Design the foot on which a nest of three compression springs stands inside a cast barrel. There are three nests in each robot, so 900 feet a year.

The barrel's floor is flat, with an 8 mm through hole on the nest's axis; the room around it is 147 across, with a round of 3 at the floor's edge. A pull rod of 30 slides past, its axis 88 from the nest's. The springs measure 140 outside and 110 inside, 102 and 79, and 74 and 57. At full stroke they press with 7.4, 4.7 and 2.6 kN. They must stay concentric and never touch each other or the barrel.

A ground guide bar of 19.8 comes down the axis. Its end stops 11 above the floor, and the foot must hold it sideways without bearing its end. The barrel breathes through the hole in its floor, so air has to get past the bar. The springs are greased.

Three springs, one inside the other, each need a flat to stand on and something to centre them. A stepped disc gives both. Turning the spring side of the C45 in one chucking keeps the steps and the bar's socket true to each other.

The base is 140 x 4, which leaves 3.5 to the barrel's wall, 0.5 to the round at the floor's edge and 3 to the pull rod. Steps of 109, 78 and 56 rise 6 each. Every step enters its spring's bore with 1 mm to spare on the diameter, and the tops of the two larger steps are the seats of the middle and inner springs. All three loads go straight down into the floor, 14.7 kN in all.

A spigot of 7.9, 8 long, drops into the floor's hole and centres the seat. The socket for the bar is 20 wide and 14 deep, with its floor at 8, so the bar ends 3 clear. A 3 mm hole runs on through the spigot; air passes it and the 0.2 play round the bar.

The part in FreeCAD (millimetres):

```python
"""Spring seat."""

import FreeCAD as App
import Part
from FreeCAD import Vector

CLAMP_HOLE = 8  # the hole in the barrel's floor, which takes the spigot
NEST = [(15, 140), (11.5, 102), (8.5, 74)]  # wire, outer
SEAT_THICK = 4
SPRING_STEP = 6
BREATHER = 3
BAR_D = 20
BAR_SOCKET = 14
BAR_FLOOR = SEAT_THICK + len(NEST) * SPRING_STEP - BAR_SOCKET
SPRING_BORES = [outer - 2 * wire for wire, outer in NEST]
SPRING_FEET = [SEAT_THICK + k * SPRING_STEP for k in range(len(NEST) + 1)]  # above the barrel's floor
EDGE = 0.5  # chamfer

spigot_r = (CLAMP_HOLE - 0.1) / 2
seat_r = NEST[0][1] / 2
top = SPRING_FEET[-1]

# Half section (r, z): spigot and flange
profile = [
    (BREATHER / 2, -8),
    (spigot_r - EDGE, -8),
    (spigot_r, -8 + EDGE),
    (spigot_r, 0),
    (seat_r - EDGE, 0),
    (seat_r, EDGE),
    (seat_r, SEAT_THICK - EDGE),
    (seat_r - EDGE, SEAT_THICK),
]

# A step inside each spring
for bore, low, high in zip(SPRING_BORES, SPRING_FEET, SPRING_FEET[1:]):
    r = (bore - 1) / 2
    profile += [(r, low), (r, high - EDGE), (r - EDGE, high)]

# Bar socket, down to the breather
profile += [
    (BAR_D / 2 + EDGE, top),
    (BAR_D / 2, top - EDGE),
    (BAR_D / 2, BAR_FLOOR),
    (BREATHER / 2, BAR_FLOOR),
]

points = [Vector(r, 0, z) for r, z in profile]
section = Part.Face(Part.makePolygon(points + points[:1]))

result = section.revolve(Vector(0, 0, 0), Vector(0, 0, 1), 360)
Part.show(result)
```
